This piece links a robot's forearm to the reducer that rolls it. Distances run rearward from the forearm's rear face, on the roll axis.

- Forearm: bore 40 H7 in an 8 mm wall; four M5 screws from the front at ±23, ±12 mm; a 4 mm dowel at 27 mm radius, 67.5° from the side axis.
- Reducer: turning hub 64 mm across, its face at 41 mm, with eight M3 threads on a 54 mm circle at 0°, 45° and so on. Round it, a fixed ring 80 mm across ends at 59 mm. The heads of its eight M3 screws, on a 74 mm circle, stand 3 mm out of it, to 56 mm.
- The fixed elbow's face is at 61 mm.
- A cable sleeve with a flange 30.8 mm across and 2 thick is held against the hub.
- A 4 mm setting pin from the elbow, 45 mm to one side, must find the piece.
- Load: 113 N m of bending, 56 N m of torque.
- 600 a year.

Everything here lies round one axis, so I turn the piece from 6061-T6 bar, then drill and anodise it. Without its front spigot it is 60 mm long, which leaves 1 mm to the fixed elbow.

An 8 mm web meets the hub's face, with a 2 mm recess that traps the sleeve's flange. The M3 screws go in from the front, down wells 33 mm deep. Those wells and the M5 threads set the wall: 70 mm outside and a 34 mm bore. As a plain tube this has a section modulus of 31,800 mm³, so 113 N m gives 3.6 MPa. The wells raise that, but strength does not decide the size.

At the front a 40 mm spigot, 6 mm long, centres the forearm. At the rear the outside flares to 92 mm, to cover the fixed ring. An 82 mm relief, 4.5 mm deep, keeps the turning skirt off that ring, and 0.5 mm off its screw heads. A notch in the rim takes the setting pin.

The model, in FreeCAD:

```python
"""Neck. y runs rearward on the roll axis, J4, and the forearm's rear face is y = 171.

x runs to the side and z up. The dowel lies toward +x and +z, the setting pin toward -x.
"""

import math

import FreeCAD as App
import Part
from FreeCAD import Vector


def polar(r, degrees):
    return r * math.cos(math.radians(degrees)), r * math.sin(math.radians(degrees))


def circle(d, count, start=0.5):
    return [polar(d / 2, (k + start) * 360 / count) for k in range(count)]


def four(a, b):
    return [(a, -b), (a, b), (-a, b), (-a, -b)]


def on_y(y, points):
    return [Vector(x, y, z) for x, z in points]


FOREARM = 300
PITCH = {3: 0.5, 4: 0.7, 5: 0.8, 6: 1, 8: 1.25, 10: 1.5}
CLEAR = {3: 3.4, 4: 4.5, 5: 5.5, 6: 6.6}
SINK = {3: 6.5, 4: 8, 5: 9.5}
PLAY = 0.03
LEAD_IN = 0.5
STOCK = 2
DOWEL, DOWEL_SET = (4, 10), (6, 4.5)  # a clocking pin, and the depths of its two holes
ZERO_D = 4
R4_RING_D, R4_HUB_D, R4_HUB_CIRCLE, R4_COUNT, R4_LENGTH = 80, 64, 54, 8, 38
R4_HOLLOW_D = 19
SLEEVE_FLANGE = 2
SLEEVE_D = 31
J4_HAT_Y = -50
J4_ZERO_X = -45
FOREARM_REAR, NECK_LENGTH, NECK_D, NECK_FLARE, NECK_RIM, NECK_CURVE = 171, 60, 70, (92, 22), 4, 28
NECK_SPIGOT, NECK_BORE, NECK_WEB, NECK_RELIEF = (40, 6), 34, 8, (R4_RING_D + 2, 4.5)
J4_HUB_Y = FOREARM + J4_HAT_Y - R4_LENGTH
NECK_SCREWS = four(23, 12)


def turned(edges):
    """A solid of revolution about y, from the closed outline in the xy plane."""
    return Part.Face(Part.Wire(edges)).revolve(Vector(0, 0, 0), Vector(0, 1, 0), 360)


def drill(points, d, depth, kind="plain", sink=()):
    """Tools for equal holes. They start at the points and run toward +y; plain holes go through.

    sink is a counterbore or spot face before the points: diameter, height.
    """
    r = d / 2
    core = {"plain": d, "ream": d - 0.15, "tap": d - PITCH.get(d, 0)}[kind] / 2
    drilled = depth + {"plain": STOCK, "ream": 1, "tap": 2 * PITCH.get(d, 0)}[kind]
    top = -(sink[1] + 1) if sink else -1
    profile = [(0, top)]
    profile += [(sink[0] / 2, top), (sink[0] / 2, 0), (r, 0)] if sink else [(r, top)]
    profile += {"plain": [], "ream": [(r, drilled)], "tap": [(r, depth), (core, depth)]}[kind]
    # the drill's 118 degree point
    profile += [(core, drilled), (0, drilled + core * math.tan(math.radians(31))), (0, top)]
    tool = turned(Part.makePolygon([Vector(x, y, 0) for x, y in profile]).Edges)
    return [tool.translated(p) for p in points]


def notch(x, y, d, depth):
    """Tool for a round-ended notch into the rim, from outside (-x) toward the axis."""
    r = d / 2
    low, high = Vector(x, y, -r), Vector(x, y, r)
    end = Part.Arc(low, Vector(x + r, y, 0), high).toShape()
    sides = Part.makePolygon([high, Vector(x - d - r, y, r), Vector(x - d - r, y, -r), low])
    return Part.Face(Part.Wire([end, *sides.Edges])).extrude(Vector(0, -depth, 0))


def neck_profile():
    """(r, y) of the neck: outside from the spigot to the start of the flare and on from its end, and inside."""
    front, rear, c, spigot = FOREARM_REAR, FOREARM_REAR + NECK_LENGTH, LEAD_IN, (NECK_SPIGOT[0] - PLAY) / 2
    tip, hub, flange, relief = front - NECK_SPIGOT[1], R4_HUB_D / 2, SLEEVE_D / 2, rear - NECK_RELIEF[1]
    return ([(spigot - c, tip), (spigot, tip + c), (spigot, front), (NECK_D / 2, front), (NECK_D / 2, rear - NECK_RIM - NECK_FLARE[1])],
            [(NECK_FLARE[0] / 2, rear - NECK_RIM), (NECK_FLARE[0] / 2, rear)],
            [(NECK_RELIEF[0] / 2, rear), (NECK_RELIEF[0] / 2, relief), (hub + c, relief), (hub, relief - c), (hub, J4_HUB_Y), (flange, J4_HUB_Y),
             (flange, J4_HUB_Y - SLEEVE_FLANGE),
             (R4_HOLLOW_D / 2 + 1.5, J4_HUB_Y - SLEEVE_FLANGE), (R4_HOLLOW_D / 2 + 1.5, J4_HUB_Y - NECK_WEB), (NECK_BORE / 2, J4_HUB_Y - NECK_WEB),
             (NECK_BORE / 2, tip)])


shank, rim, inside = neck_profile()
points = [Vector(x, y, 0) for x, y in [*rim, *inside, *shank]]

# the flare is hollow, its arc bulges toward the axis
start, end = points[-1], points[0]
chord = end - start
sagitta = NECK_CURVE - math.sqrt(NECK_CURVE ** 2 - (chord.Length / 2) ** 2)
middle = (start + end) * 0.5 + Vector(-chord.y, chord.x, 0) * (sagitta / chord.Length)
flare = Part.Arc(start, middle, end).toShape()

neck = turned([*Part.makePolygon(points).Edges, flare])

neck_hub_holes = drill(on_y(J4_HUB_Y - NECK_WEB, circle(R4_HUB_CIRCLE, R4_COUNT, 0)), CLEAR[3], NECK_WEB,
                       sink=(SINK[3], J4_HUB_Y - NECK_WEB - FOREARM_REAR))
neck_holes = drill(on_y(FOREARM_REAR, NECK_SCREWS), 5, 13.5, "tap")
neck_dowel = drill(on_y(FOREARM_REAR, [polar(27, 67.5)]), DOWEL[0], DOWEL_SET[0], "ream")
neck_notch = notch(J4_ZERO_X, FOREARM_REAR + NECK_LENGTH, ZERO_D, 9)  # in the rim, for J4's pin

neck = neck.cut([*neck_hub_holes, *neck_holes, *neck_dowel, neck_notch])

result = neck.removeSplitter()
Part.show(result)
```
